- This part closes a servo's gear train and hangs the whole servo on its mount. Heights are from the housing's underside, x from mid-length.
- Mount: panel face at z 31.8; four 4.4 mm rubber mounts on 49.5 x 10 mm, slid in from the ends through 2.5 mm openings.
- Housing below: 40.7 x 20 mm, joint at z 29.5. Its lips, 0.8 mm thick, stand 0.7 mm up inside the cover's wall, their outer faces 1.05 mm in from the housing's outside. Four 2 mm screws at x ±17.9, y ±7.7 rise to z 35.2.
- Output shaft, x 10: 5.9 mm spline from z 42.7 up, 5.1 mm neck below it down to z 41.4; ball bearing 10 mm outside, z 38.9 to 41.4, up to 290 N sideways.
- Two 4 mm gear-pin bushes, x -1 and -10.3, faces at z 38.5, up to 165 N.
- A 2 mm pin circles the shaft at 6 mm radius, up to z 38.2. Stop it 95 degrees either side of +x, against 1.57 N m.
- Wheels to clear: 17.3 mm across at x 10, up to z 35.6; 15 mm at x -1, z 36 to 38.4; 15.7 mm at x -10.3, up to z 30.3, with a 10.4 mm hub up to z 35.6.
- Dusty use; 30,000 a year.

The cover holds bearing, bushes and stops in one piece, so their positions come from one mould core. PA6-GF30 gives the stiffness, and at this volume a mould pays.

The bearing is pressed by its outer ring into a 9.94 mm seat, in a housing 12.4 mm across. The wall round it is about 1.2 mm. The shaft leaves through a 6.4 mm hole in the boss above. The hole leaves (6.4 - 5.9) / 2 = 0.25 mm open round the spline, straight above the bearing, and an open bearing, 2.5 mm wide, would let dust through to the gears. So the seat is 3 mm deep, up to z 41.9, for a bearing with rubber seals on both sides (MR106-2RS, 6 x 10 x 3 mm). The gear train's designer is asked to put it in place of the open one, which ends at z 41.4. The shaft stays as it is; the upper 0.5 mm of the inner ring stands free round its neck. The relief above the seat goes up to z 42.2, which leaves 42.8 - 42.2 = 0.6 mm of roof round the shaft hole. The boss has a foot 0.4 mm high, which keeps 0.6 mm at the seat's upper corner too; a foot of 0.2 mm would leave less than 0.5 mm there.

At the end stops the pin presses with 1.57 / 0.006 = 262 N. Each lug has a round 2.05 mm seat, so the pin bears over most of its width: 262 / (1.7 x 2.2) is about 70 MPa. A box with thin walls ties the lug to the side wall; a solid block there would sink.

The ears are 2.5 mm thick, with a low rib on each and a small cove where they meet the end wall. The screws form their own thread in 1.7 mm pilots, 6.8 mm deep, which leaves room beyond their tips.

The model, in CadQuery:

```python
"""Top cover."""

from math import copysign, cos, radians, sin, tan
import cadquery as cq

CASE_L, CASE_W, CASE_R = 40.7, 20, 0.8  # widest at the underside of the ears
UPPER_SEAM = 29.5
SEAM_BREAK = 0.2
DRAFT, INNER_DRAFT, COVER_DRAFT, SHUT_DRAFT = 0.5, 1, 2, 3
SHOULDER_Z, HUMP_Z, TOP_Z = 41.4, 41.9, 42.1
SLOPE_END_Z, SLOPE_MID, SLOPE_START_X = 38.4, (-10, 40.2), -2  # the shoulder falls toward the motor end
BROW_X, BROW_Z = 19.6, 36  # the output end leans in above this height
FIELD_W, FIELD_END_X, FIELD_R, EDGE_R = 18.2, 19.2, 0.4, 0.2  # raised flat and label hump
NOSE_TOE, NOSE_MID, NOSE_CROWN_X, NOSE_PLAN_R = (-18.6, 38.5), (-16.9, 40.6), -14.2, 36
WAVE_X, WAVE_LENGTH, WAVE_SWING, WAVE_W = -0.7, 8.4, 0.6, 1
RECESS_X, RECESS_L, RECESS_W, RECESS_DEPTH = -8.1, 10.6, 16.4, 0.4
BOSS_D, BOSS_Z, BOSS_FOOT_D, BOSS_FOOT_H, SHAFT_HOLE_D = 10.4, 42.8, 12.8, 0.4, 6.4  # the foot thickens the corner over the bearing's seat
EAR_Z, EAR_T, EAR_W, EAR_SPAN, EAR_R = 31.8, 2.5, 17.6, 55.4, 0.8
MOUNT_X, MOUNT_Y, MOUNT_D, MOUNT_SLOT = 49.5, 10, 4.4, 2.5  # standard servo mount, 49.5 x 10
EAR_RIB_W, EAR_RIB_H, EAR_RIB_TIP_X, EAR_RIB_DRAFT = 1.8, 0.8, 24.4, 10
EAR_BLEND_R, EAR_RIB_R = 0.4, 0.4
WALL = 1
ROOF_Z = 40.3
ROOF_T = 1.2
DECK_Z = 27.4
SCREW_X, SCREW_Y, PILLAR_R = 17.9, 7.7, 2.05
PILOT_DEPTH = 6.8


def pitch_r(module, teeth):
    return module * teeth / 2


PINION_2, WHEEL_3 = (0.3, 13), (0.3, 49)  # module, teeth
PINION_3, WHEEL_4 = (0.5, 11), (0.5, 33)
OUTPUT_X = 10
CENTRE_X = OUTPUT_X - pitch_r(*WHEEL_4) - pitch_r(*PINION_3)
END_X = CENTRE_X - pitch_r(*WHEEL_3) - pitch_r(*PINION_2)
END_PLAY = 0.1
GEAR_GAP = 0.4
LEAD_IN = 0.3
SMALL_LEAD_IN = 0.2
FACE_1 = 1
FACE_2 = 1.2
FACE_4 = 4.8
PIN_RELIEF_D, PIN_RELIEF_H = 2.3, 0.2
BUSH_D, BUSH_L, BUSH_BOSS_D, BUSH_PROUD = 4, 1.8, 6.2, 0.2
BUSH_PRESS = 0.04
GEAR_1_Z = DECK_Z + BUSH_PROUD + END_PLAY
WHEEL_2_Z = GEAR_1_Z + FACE_1 + GEAR_GAP
GEAR_3_Z = WHEEL_2_Z + FACE_2 + GEAR_GAP
WHEEL_4_Z = GEAR_3_Z + END_PLAY
WHEEL_3_Z = WHEEL_4_Z + FACE_4 + GEAR_GAP
SPLINE_TOP = 46.7
BEARING_D = 10
BEARING_W = 3  # MR106-2RS, whose seals keep out the dust that enters round the shaft
COVER_PRESS = 0.06
UPPER_BEARING_Z = 38.9
MOUTH_D = 10.7
SEAT_TOP = UPPER_BEARING_Z + BEARING_W
RELIEF_D = 8.8
RELIEF_H = 0.3
HOUSING_D = 12.4
STOP_R = 6
STOP_D = 2
TRAVEL = 95
LUG_T, LUG_Y, BRACE_L, BRACE_Y, BRACE_POCKET = 1.6, 4.6, 3.8, 5.4, (1.2, 2.2)  # a cored box behind each lug takes the 260 N of a stall
CRADLE_D, CRADLE_DEPTH = 2.05, 0.7  # the stop pin lands in a round seat of the lug
PILOT_D = 1.7
CORNERS = [(sx * SCREW_X, sy * SCREW_Y) for sx in (-1, 1) for sy in (-1, 1)]


def level(z, x=0, y=0):
    return cq.Workplane("XY", origin=(x, y, z))


def rounded_block(plane, length, width, corner_r, height, angle):
    """A rounded rectangle drawn up (or down) by height, its sides leaning in by angle."""
    outline = cq.Sketch().rect(length, width).vertices().fillet(corner_r)
    return plane.placeSketch(outline).extrude(height, taper=angle)


def peg(x, y, z0, z1, d, angle=DRAFT):
    """A drafted round boss or core pin, d across at z0 and slimmer toward z1."""
    height = abs(z1 - z0)
    foot, way = cq.Vector(x, y, z0), cq.Vector(0, 0, z1 - z0)
    if angle:
        return cq.Solid.makeCone(d / 2, d / 2 - height * tan(radians(angle)), height, foot, way)
    return cq.Solid.makeCylinder(d / 2, height, foot, way)


def lead_in(x, y, z, d, way, size=LEAD_IN):
    """The 45 degree mouth of a hole that runs from z in that way."""
    return peg(x, y, z, z + way * 1.5 * size, d + 2 * size, 45)


def above_slope(drop=0):
    """What lies above the falling shoulder, or above the ceiling that follows it."""
    toe, start = (-CASE_L / 2, SLOPE_END_Z - drop), (SLOPE_START_X, SHOULDER_Z - drop)
    return (
        cq.Workplane("XZ")
        .moveTo(*toe)
        .threePointArc((SLOPE_MID[0], SLOPE_MID[1] - drop), start)
        .lineTo(CASE_L, start[1])
        .lineTo(CASE_L, SPLINE_TOP)
        .lineTo(toe[0], SPLINE_TOP)
        .close()
        .extrude(CASE_W, both=True)
    )


def within_nose(inset=0):
    """What lies behind the nose of the hump, which is round in plan and in section."""
    axis_x, low = NOSE_TOE[0] + NOSE_PLAN_R, SLOPE_END_Z - 2 * ROOF_T
    toe, mid, crown = [(x + inset, z - inset) for x, z in (NOSE_TOE, NOSE_MID, (NOSE_CROWN_X, HUMP_Z))]
    return (
        cq.Workplane("XZ")
        .moveTo(*toe)
        .threePointArc(mid, crown)
        .lineTo(axis_x, crown[1])
        .lineTo(axis_x, low)
        .lineTo(toe[0] - 0.5, low)
        .close()
        .revolve(360, (axis_x, 0), (axis_x, 1))
        .rotate((axis_x, 0, 0), (axis_x, 0, 1), 90)
    )


def raised_field(way):
    """The label hump (-1) or the flat round the output (1); a wavy groove runs between them."""
    x, reach = WAVE_X + way * WAVE_W / 2, 1.25 * WAVE_LENGTH
    length = FIELD_END_X + CASE_L / 2
    field = rounded_block(level(TOP_Z, FIELD_END_X - length / 2), length, FIELD_W, FIELD_R,
                          SLOPE_END_Z - TOP_Z, -INNER_DRAFT)
    side = level(SLOPE_END_Z).moveTo(x, -reach)
    for k in range(-2, 3):
        y = k * WAVE_LENGTH / 2
        side = side.threePointArc((x - WAVE_SWING * (-1) ** k, y), (x, y + WAVE_LENGTH / 4))
    side = side.lineTo(way * CASE_L, reach).lineTo(way * CASE_L, -reach).close().extrude(BOSS_Z - SLOPE_END_Z)
    field = field.intersect(side)
    if way < 0:
        return field.intersect(within_nose())
    return field.edges(">Z").fillet(EDGE_R)


def ear_blends():
    """The coves between the ears and the end walls."""
    top = EAR_Z + EAR_T
    wall_x = CASE_L / 2 - EAR_T * tan(radians(COVER_DRAFT))
    return (
        cq.Workplane("XZ")
        .polyline([
            (0, EAR_Z),
            (wall_x + 2 * EAR_BLEND_R, EAR_Z),
            (wall_x + 2 * EAR_BLEND_R, top),
            (wall_x, top),
            (wall_x - 2 * EAR_BLEND_R * tan(radians(COVER_DRAFT)), top + 2 * EAR_BLEND_R),
            (0, top + 2 * EAR_BLEND_R),
        ])
        .close()
        .extrude(EAR_W / 2 - 2 * EDGE_R, both=True)
        .edges(cq.selectors.NearestToPointSelector((wall_x, 0, top)))
        .fillet(EAR_BLEND_R)
        .mirror("YZ", union=True)
    )


def ear_ribs():
    return (
        level(EAR_Z + EAR_T)
        .slot2D(2 * EAR_RIB_TIP_X, EAR_RIB_W)
        .extrude(EAR_RIB_H, taper=EAR_RIB_DRAFT)
        .edges(">Z")
        .fillet(EAR_RIB_R)
    )


def gear_room():
    """The hollow of the top cover, before its bosses."""
    hump_z, hump_l = SLOPE_END_Z - ROOF_T - 1, SCREW_X - PILLAR_R - WALL / 2
    hump = (
        level(hump_z, -hump_l / 2)
        .rect(hump_l, FIELD_W - 2 * WALL)
        .extrude(ROOF_Z - hump_z, taper=INNER_DRAFT)
        .intersect(within_nose(WALL))
    )
    # the drafted room inside the wall, less the four corner pillars of the screws
    less = 2 * (WALL + (EAR_Z - UPPER_SEAM) * tan(radians(DRAFT)))
    height = ROOF_Z - UPPER_SEAM
    root_r = PILLAR_R + height * tan(radians(INNER_DRAFT))
    hollow = level(UPPER_SEAM).rect(CASE_L - less, CASE_W - less).extrude(height, taper=INNER_DRAFT)
    for x, y in CORNERS:
        centre = level(ROOF_Z, x + copysign(root_r, x), y + copysign(root_r, y))
        hollow = hollow.cut(rounded_block(centre, 4 * root_r, 4 * root_r, root_r, -height, INNER_DRAFT))
    return hollow.cut(above_slope(SHOULDER_Z - ROOF_Z)).union(hump)


stop_x, stop_y = OUTPUT_X + STOP_R * cos(radians(TRAVEL)), STOP_R * sin(radians(TRAVEL))
lug_face = stop_x - STOP_D / 2

cover = (
    rounded_block(level(EAR_Z), CASE_L, CASE_W, CASE_R, UPPER_SEAM - EAR_Z, DRAFT)
    .edges("<Z")
    .chamfer(SEAM_BREAK)
)
cover = cover.union(rounded_block(level(EAR_Z), CASE_L, CASE_W, CASE_R, SHOULDER_Z - EAR_Z, COVER_DRAFT))
cover = cover.cut(above_slope())
brow = (
    cq.Workplane("XZ")
    .polyline([(CASE_L / 2, BROW_Z), (CASE_L / 2, SHOULDER_Z), (BROW_X, SHOULDER_Z)])
    .close()
    .extrude(CASE_W, both=True)
)
cover = cover.cut(brow).union(raised_field(-1)).union(raised_field(1))
cover = cover.cut(rounded_block(level(HUMP_Z, RECESS_X), RECESS_L, RECESS_W, FIELD_R, -RECESS_DEPTH, SHUT_DRAFT))

# output boss
cover = (
    cover.union(peg(OUTPUT_X, 0, TOP_Z, TOP_Z + BOSS_FOOT_H, BOSS_FOOT_D, 45))
    .union(peg(OUTPUT_X, 0, TOP_Z, BOSS_Z, BOSS_D, SHUT_DRAFT))
    .edges(">Z")
    .fillet(EDGE_R)
)

# ears, each with a rib and two slotted holes
ears = rounded_block(level(EAR_Z), EAR_SPAN, EAR_W, EAR_R, EAR_T, INNER_DRAFT).edges(">Z").fillet(EDGE_R)
cover = cover.union(ears).union(ear_blends()).union(ear_ribs())
mount_holes = (
    level(EAR_Z + EAR_T)
    .rarray(MOUNT_X, MOUNT_Y, 2, 2)
    .circle(MOUNT_D / 2)
    .extrude(-EAR_T, taper=DRAFT)
)
mount_slots = (
    level(EAR_Z + EAR_T)
    .rarray(MOUNT_X + MOUNT_D, MOUNT_Y, 2, 2)
    .rect(MOUNT_D, MOUNT_SLOT)
    .extrude(-EAR_T, taper=DRAFT)
)
cover = cover.cut(mount_holes).cut(mount_slots)

# inside: bearing housing, bush bosses, stop lugs and the screws' holes
cover = cover.cut(gear_room())
cover = cover.union(peg(OUTPUT_X, 0, ROOF_Z, UPPER_BEARING_Z, HOUSING_D))
for x in (CENTRE_X, END_X):
    cover = cover.union(peg(x, 0, ROOF_Z, ROOF_Z - BUSH_L + BUSH_PROUD, BUSH_BOSS_D))

lug_h = ROOF_Z - WHEEL_3_Z
spread = 2 * lug_h * tan(radians(DRAFT))  # the lugs are wider at the roof
lug_x, lug_mid_y = lug_face + (CRADLE_DEPTH - LUG_T) / 2, (LUG_Y + FIELD_W / 2) / 2
brace_x, brace_mid_y = lug_face - BRACE_L / 2, (BRACE_Y + FIELD_W / 2) / 2
lugs = (
    level(ROOF_Z)
    .pushPoints([(lug_x, -lug_mid_y), (lug_x, lug_mid_y)])
    .rect(LUG_T + CRADLE_DEPTH + spread, FIELD_W / 2 - LUG_Y + spread)
    .extrude(-lug_h, taper=DRAFT)
)
braces = (
    level(ROOF_Z)
    .pushPoints([(brace_x, -brace_mid_y), (brace_x, brace_mid_y)])
    .rect(BRACE_L + spread, FIELD_W / 2 - BRACE_Y + spread)
    .extrude(-lug_h, taper=DRAFT)
)
pocket_x, pocket_y = lug_face - LUG_T - BRACE_POCKET[0] / 2, BRACE_Y + WALL + BRACE_POCKET[1] / 2
pockets = (
    level(WHEEL_3_Z)
    .pushPoints([(pocket_x, -pocket_y), (pocket_x, pocket_y)])
    .rect(*BRACE_POCKET)
    .extrude(lug_h, taper=DRAFT)
)
cover = cover.union(lugs).union(braces).cut(pockets)
for side in (-1, 1):
    cover = cover.cut(peg(stop_x, side * stop_y, WHEEL_3_Z, UPPER_BEARING_Z, CRADLE_D))

cover = (
    cover.cut(peg(OUTPUT_X, 0, WHEEL_3_Z, UPPER_BEARING_Z, MOUTH_D))
    .cut(peg(OUTPUT_X, 0, UPPER_BEARING_Z, SEAT_TOP, BEARING_D - COVER_PRESS, 0))
    .cut(lead_in(OUTPUT_X, 0, UPPER_BEARING_Z, BEARING_D, 1))
    .cut(peg(OUTPUT_X, 0, ROOF_Z, SEAT_TOP + RELIEF_H, RELIEF_D))
    .cut(peg(OUTPUT_X, 0, BOSS_Z, ROOF_Z, SHAFT_HOLE_D))
)
for x in (CENTRE_X, END_X):
    cover = (
        cover.cut(peg(x, 0, ROOF_Z - BUSH_L, ROOF_Z, BUSH_D - BUSH_PRESS, 0))
        .cut(peg(x, 0, ROOF_Z, ROOF_Z + PIN_RELIEF_H, PIN_RELIEF_D))
        .cut(lead_in(x, 0, ROOF_Z - BUSH_L + BUSH_PROUD, BUSH_D, 1, SMALL_LEAD_IN))
    )
for x, y in CORNERS:
    cover = (
        cover.cut(peg(x, y, UPPER_SEAM, UPPER_SEAM + PILOT_DEPTH, PILOT_D, 0))
        .cut(lead_in(x, y, UPPER_SEAM, PILOT_D, 1))
    )

result = cover
```
